The front half of a hand coffee grinder's housing guides the beans and carries the front of the level crankshaft.

Datum: shaft axis at the joint with the rear half; z to the room, x down.
- Rear half: flat joint at z 0, M5 threads at y ±30 for countersunk M5 x 16 screws, heads 9.2 mm. Its 18 mm wide chute is open down to x 27.
- Grinding ring: 37.96 mm across, standing 2.04 mm above the joint; it must be clamped.
- Cone: flights of 12 mm radius to z 15.5, then a 13.6 mm nose to z 19.5.
- Return spring, 12 mm across, with a 14 x 1 mm shim whose front face is at z 31.
- Shaft: 7.94 mm, pressing sideways with up to 310 N. The crank comes down to z 62.
- Bean neck with seal: 44 mm socket along x, from -35 to -26.5, half in each part.

Food contact, kitchen damp. 20,000 a year.

I choose sand-cast grey iron, because the shaft can run in it directly. The passage for the beans is cored; the faces and bores that locate something are machined.

Register, trough, pocket and bearing lie on the shaft's axis and are cut from the joint side. A 38 mm register, 2 mm deep, centres the ring. The ring stands 0.04 mm higher than that, so the screws clamp it. A trough of 13 mm radius and 16 mm depth leaves 1 mm round the flights, which sweep it empty. A 14.5 mm pocket takes the spring and shim.

The 8 mm bearing runs from z 31 to 44.5. At 310 N that is 310 / (8 x 13.5) = 2.9 MPa. The boss ends at z 45.5, well short of the crank.

Outside, a bell narrows toward the boss. Two ears, 8.5 mm thick, take the countersunk screws and leave 7.5 mm of them for the thread. A flat roof closes the chute.

The part in CadQuery (millimetres):

```python
"""Cover."""

import math

import cadquery as cq

DRAFT = 2
RIM_R, BELL_R, BELL_H, BOSS_R, BOSS_TOP, BOSS_EDGE, BOSS_SINK = 23.5, 16, 28.5, 8, 45.5, 2, 10
EAR_Y, EAR_R, EAR_T = 30, 9.5, 8.5
PAD_X, PAD_W, PAD_TOP = -25, 15, 26
COLLAR_X, COLLAR_R = -35, 27
NECK_END, SOCKET_R, THROAT_R = -26.5, 22, 17
TROUGH_R, TROUGH_L = 13, 16  # round the cone's flights, which sweep it empty
SEAT_D = 38
REGISTER = 2
OUTLET_X = 27
CHUTE_W = 18
ROOF_T = 5
SCREW_HOLE = 5.5
STOCK, PRINT = 1.5, 10  # on cast faces that are machined; length of the cores' prints
BORE_D = 8
POCKET_D = 14.5
POCKET_TOP = 31
COVER_SCREW = (5, 16, 9.2)
SIDES = (-1, 1)


def rounded(*corners):
    """A face through corners (x, y) or (x, y, rounding)."""
    points = [c[:2] for c in corners]
    shape = cq.Sketch().polygon(points + points[:1])
    for x, y, r in (c for c in corners if len(c) > 2 and c[2]):
        shape = shape.reset().vertices(cq.selectors.NearestToPointSelector((x, y, 0))).fillet(r)
    return shape.reset()


def turn(section, axis=(0, 1)):
    """Revolves a section drawn in (radius, z), or in (x, radius) about X."""
    return cq.Workplane("XZ").placeSketch(section).revolve(360, (0, 0), axis)


def half_collar():
    return (
        cq.Workplane("XY")
        .moveTo(COLLAR_X + 0.3, COLLAR_R)
        .spline(
            [(NECK_END, SOCKET_R + 3.6), (-17, 21), (-6, 18.5)],
            tangents=[(1, -0.05), (1, -0.1)],
            includeCurrent=True,
        )
        .lineTo(-6, 0)
        .lineTo(COLLAR_X, 0)
        .lineTo(COLLAR_X, SOCKET_R)
        .close()
        .revolve(180, (0, 0), (1, 0))
        .edges(">Z")
        .fillet(1.5)
    )


def neck_room():
    """The socket for the hopper's neck and its seal, with a lead-in, and the throat below it"""
    mouth = SOCKET_R + 0.8
    throat = (
        cq.Workplane("YZ", origin=(NECK_END - 1, 0, 0))
        .ellipse(THROAT_R, THROAT_R + 0.1)
        .workplane(offset=-NECK_END)
        .ellipse(TROUGH_R - STOCK - 0.5, THROAT_R + 0.1)
        .loft()
    )
    socket = turn(
        rounded(
            (COLLAR_X - PRINT - 3, 0),
            (NECK_END + 1, 0),
            (NECK_END, SOCKET_R, 1.5),
            (COLLAR_X + 1.5, SOCKET_R),
            (COLLAR_X - 0.2, mouth),
            (COLLAR_X - PRINT, mouth),
        ),
        (1, 0),
    )
    return throat.union(socket)


def blend(part, solid, radius):
    """Adds a solid to the part, with a fillet along the seam."""
    before = cq.Compound.makeCompound(part.edges().vals() + solid.edges().vals())

    def on_seam(edge):
        middle = edge.positionAt(0.5)
        return middle.z > 0.01 and before.distance(cq.Vertex.makeVertex(*middle.toTuple())) > 0.01

    return part.union(solid).edges().filter(on_seam).fillet(radius)


def cover_outside():
    ears = (
        cq.Workplane("XY")
        .slot2D(2 * EAR_Y + 2 * EAR_R, 2 * EAR_R, 90)
        .extrude(EAR_T, taper=DRAFT)
        .edges(">Z")
        .fillet(4)
    )
    spread = 2 * 14 * math.tan(math.radians(15))
    pad = (
        cq.Workplane("XY", origin=(PAD_X / 2 - 3, 0, PAD_TOP - 14))
        .rect(-PAD_X - 6 + spread, PAD_W + spread)
        .extrude(14, taper=15)
        .edges("not <Z")
        .fillet(1.5)
    )
    bell = (
        cq.Workplane("XZ")
        .moveTo(RIM_R, 0)
        .spline(
            [(22, 13), (19, 23), (BELL_R, BELL_H)],
            tangents=[(-0.05, 1), (-0.6, 1)],
            includeCurrent=True,
        )
        .lineTo(0, BELL_H)
        .lineTo(0, 0)
        .close()
        .revolve(360, (0, 0), (0, 1))
    )
    boss = turn(
        rounded(
            (0, BELL_H),
            (BELL_R - 1, BELL_H),
            (BELL_R - 1.2, BELL_H + 2, 1.5),
            (BOSS_R + 0.3, 38, 9),
            (BOSS_R, BOSS_TOP, BOSS_EDGE),
            (0, BOSS_TOP),
        )
    )
    roof = (  # of the chute
        cq.Workplane("XY", origin=(OUTLET_X / 2, 0, 0))
        .rect(OUTLET_X + 2 * STOCK, CHUTE_W + 7)
        .extrude(ROOF_T, taper=DRAFT)
    )
    cover = blend(bell, half_collar(), 4)
    cover = blend(cover, ears, 3)
    return cover.union(boss).union(pad).union(roof)


def bean_room():
    """The cover's core: neck socket, throat and the rough trough"""
    r, top = TROUGH_R - STOCK, TROUGH_L - STOCK
    trough = turn(rounded((0, -STOCK), (r, -STOCK), (r - 0.6, top, 3), (0, top)))
    return trough.union(neck_room())


cover = cover_outside().cut(bean_room())
cover = cover.cut(cq.Workplane("YZ", origin=(OUTLET_X - 0.5, 0, 0)).rect(100, 100).extrude(10))
for d, deep in ((SEAT_D, REGISTER), (2 * TROUGH_R, TROUGH_L), (POCKET_D, POCKET_TOP)):
    cover = cover.cut(cq.Workplane("XY").circle(d / 2).extrude(deep))
cover = cover.faces(">Z").workplane(origin=(0, 0, BOSS_TOP)).cskHole(BORE_D, BOSS_SINK, 90)

# countersunk screw holes, with room for the heads above the ears
hole_r, sink_r = SCREW_HOLE / 2, COVER_SCREW[2] / 2 + 0.2
screw_room = (
    cq.Workplane("XZ")
    .polyline(
        [
            (0, 0),
            (hole_r, 0),
            (hole_r, EAR_T - sink_r + hole_r),
            (sink_r, EAR_T),
            (sink_r, 2 * EAR_T),
            (0, 2 * EAR_T),
        ]
    )
    .close()
    .revolve(360, (0, 0), (0, 1))
)
for s in SIDES:
    cover = cover.cut(screw_room.translate((0, s * EAR_Y, 0)))

result = cover
```
